Pilots change a drone's side wings at the field without tools on the outer side, so each wing screw needs a nut that fingers can turn. The M2 screw stands 3.5 mm out of a 4.5 mm boss on the wing. Its neighbour is 9.2 mm away, and the wing's blade passes 4.2 mm from the axis. The thread must survive many changes. Eighty nuts are made a year.

A thread cut straight into plastic would wear out, so the nut holds a brass M2 heat-set insert 3 mm long. The insert goes in from the outer face, and a 0.6 mm floor with a 2.4 mm hole stays beneath it. The screw therefore pulls the insert onto that floor and not out of the nut.

At 3.6 mm high, the nut just covers the screw's end. At 7 mm across, it leaves 2.2 mm to its neighbour and 0.7 mm to the blade. Eight flutes 0.45 mm deep give the fingers a hold and leave 1.55 mm of wall round the insert's hole.

It is printed solid in PETG with the hole upward, so the insert's seat needs no support.

The part in build123d (millimetres):

```python
"""Grip nut. Ribbed thumb nut; its insert is set from the outer face."""

from build123d import *

M2_CLEAR = 2.4
INSERT_D, INSERT_L = 3, 3  # heat-set insert at the size of its hole, without its 3.6 knurl
LEAD_IN = 0.3
GRIP_D, GRIP_H, GRIP_RIBS, GRIP_FLUTE, GRIP_FLUTE_PCD = 7, 3.6, 8, 1.2, 7.3

with BuildPart() as nut:
    with BuildSketch():
        Circle(GRIP_D / 2)
        with PolarLocations(GRIP_FLUTE_PCD / 2, GRIP_RIBS):
            Circle(GRIP_FLUTE / 2, mode=Mode.SUBTRACT)
    extrude(amount=GRIP_H)
    with Locations((0, 0, GRIP_H)):
        CounterBoreHole(M2_CLEAR / 2, INSERT_D / 2, INSERT_L)
        CounterSinkHole(M2_CLEAR / 2, INSERT_D / 2 + LEAD_IN, counter_sink_angle=90)

result = nut.part
```
